- Upper of two level plates that hold an upright bearing housing in an elbow bracket. It also carries the swing's end stop.
- Datum: the elbow axis, x toward the column. Heights are from the pivot at x = 140, where the bracket hangs on the outer end of the lifting bar.
- Housing: 96 mm outside, passing through.
- A cross plate, 116 mm wide, stands under it at x = 55 to 70, its top edge at z = 54.
- A stop post of 20 mm diameter stands at x = 77.3, y = 0, with a buffer round it. The turning stop dog hits that from either side with up to 7 kN.
- The dog's lower end sweeps past at z = 69.
- The round pot of a floating brake caliper, 46 mm in diameter, stands beside the plate at x = 94, y = -66, from z = 44 to 82.
- The bar's end sweeps past under the plate, up to 66 mm from its pivot.
- The second arm's overhang pulls the plate with about 12 kN the way the arm points, which is up to 150 degrees to either side of straight out from the column.
- 60 a year.

There are 15 mm between the cross plate's edge and the sweeping dog. A 12 mm plate leaves 3 mm free. It is S355, laser cut, the post's hole with it. The cross plate's edge covers 3 mm of that hole, so the post is welded in from below first and the seam ground flush.

The bore of 96.4 mm lets the housing slide in for welding. Beside it the plate is 112 mm wide, so about 8 mm remain on each side for the weld. Toward the column it runs 2 mm past the cross plate, so that it lies on the edge's full thickness.

The stop post stands further out than that, so a tongue reaches to x = 95.3, with sloping sides that lead the sideways blow back into the full width. The post's hole is 20.25 mm, with 19 mm of steel toward the housing. On 12 mm of thickness, 7 kN press with 29 MPa, before the tilt of the post is added. With the arm out to the side, its 12 kN on a lever of 55 mm bend the plate's full width at the cross plate with 26 MPa.

The tongue clears the bar's end by 4 mm. But a straight sloping side at y < 0 would pass the caliper's pot with only 0.5 mm, which a weldment can't hold, and a pot that touches can't float. So that edge has a hollow of 26 mm radius about x = 94, y = -66. It leaves 3 mm, and the cross plate's edge stays covered: at the plate's corner the hollow ends flush with it, at x = 70. The seam under the plate stops at y = -45 on that face, or its bead would stand in the pot's gap. The hollow also gives the plate a right way up: it belongs on the caliper's side.

CAD program (build123d, mm):

```python
"""Upper shelf. x and y run from the elbow axis; z = 0 is its underside, 54 mm above the bar's outer pivot."""

from collections import namedtuple
from math import cos, radians
from build123d import *

UP = (0, 0, 1)
DOWN = (0, 0, -1)
ELBOW_OUT = 140         # elbow axis beyond the bar's outer pivot
ELBOW_RANGE = 150
WELD_GAP = 0.4          # play of a tube or hub in the cut hole that it is welded into
WEB_X, WEB_T = -85, 15
SHELF_HALF = 56
SHELF_T = 12
ELBOW_HOUSING_D = 96
DOG_D = 25
STOP_POST_D = 20
ELBOW_BUFFER_D = 55
POT_D, POT_AT = 46, (94, -66)       # the brake caliper's round pot, beside the plate
POT_GAP = 3
DOG_R = (DOG_D + ELBOW_BUFFER_D) / 4 / cos(radians(ELBOW_RANGE / 2))
Drilling = namedtuple("Drilling", "at along d depth blind thread pitch thread_depth reamed", defaults=(False, 0, 0, 0, False))


def drilled(at, along, d, depth, **kind):
    return Drilling(tuple(at), tuple(along), d, depth, **kind)


def drilled_through(points, t, d, **kind):
    return [drilled((x, y, t), DOWN, d, t, **kind) for x, y in points]


def outline(points, plane=Plane.XY):
    """A sketch through corners (x, y) or (x, y, radius)."""
    with BuildSketch(plane) as sketch:
        Polygon(*[p[:2] for p in points], align=None)
        for x, y, *radius in points:
            if radius:
                fillet(sketch.vertices().sort_by_distance((x, y, 0))[0], radius[0])
    return sketch.sketch


def circles(d, points=((0, 0),), plane=Plane.XY):
    with BuildSketch(plane) as sketch:
        with Locations(*points):
            Circle(d / 2)
    return sketch.sketch


def boss(d, length, at=(0, 0, 0), along=UP, mode=Mode.ADD):
    extrude(circles(d, plane=Plane(at, z_dir=along)), length, mode=mode)


def pierce(d, length, at=(0, 0, 0), along=UP):
    boss(d, length, at, along, Mode.SUBTRACT)


def drill(holes):
    """Cuts each hole with its thread and drill point."""
    for h in holes:
        wall = [(h.thread, 0), (h.thread, h.thread_depth)] if h.thread else []
        if h.depth > h.thread_depth:
            wall += [(h.d, h.thread_depth), (h.d, h.depth)]
        axis = Plane(h.at, z_dir=h.along)
        section = outline([(0, 0), *[(d / 2, z) for d, z in wall], (0, h.depth + 0.3 * h.d * h.blind)], Plane(h.at, axis.x_dir, -axis.y_dir))
        revolve(section, Axis(h.at, h.along), mode=Mode.SUBTRACT)


UPPER_SHELF_HOLES = drilled_through([(DOG_R, 0)], SHELF_T, STOP_POST_D + 0.25)
reach = ELBOW_OUT + WEB_X + WEB_T + 2
holes = UPPER_SHELF_HOLES
tongue = [(DOG_R + 18, -26, 10), (DOG_R + 18, 26, 10)]

with BuildPart() as plate:
    extrude(outline([(-SHELF_HALF, -SHELF_HALF, 16), (reach, -SHELF_HALF), *tongue, (reach, SHELF_HALF), (-SHELF_HALF, SHELF_HALF, 16)]), SHELF_T, UP)
    pierce(ELBOW_HOUSING_D + WELD_GAP, SHELF_T)
    pierce(POT_D + 2 * POT_GAP, SHELF_T, (*POT_AT, 0))      # a hollow in the sloping side, so that the pot floats freely
    drill(holes)

result = plate.part
```
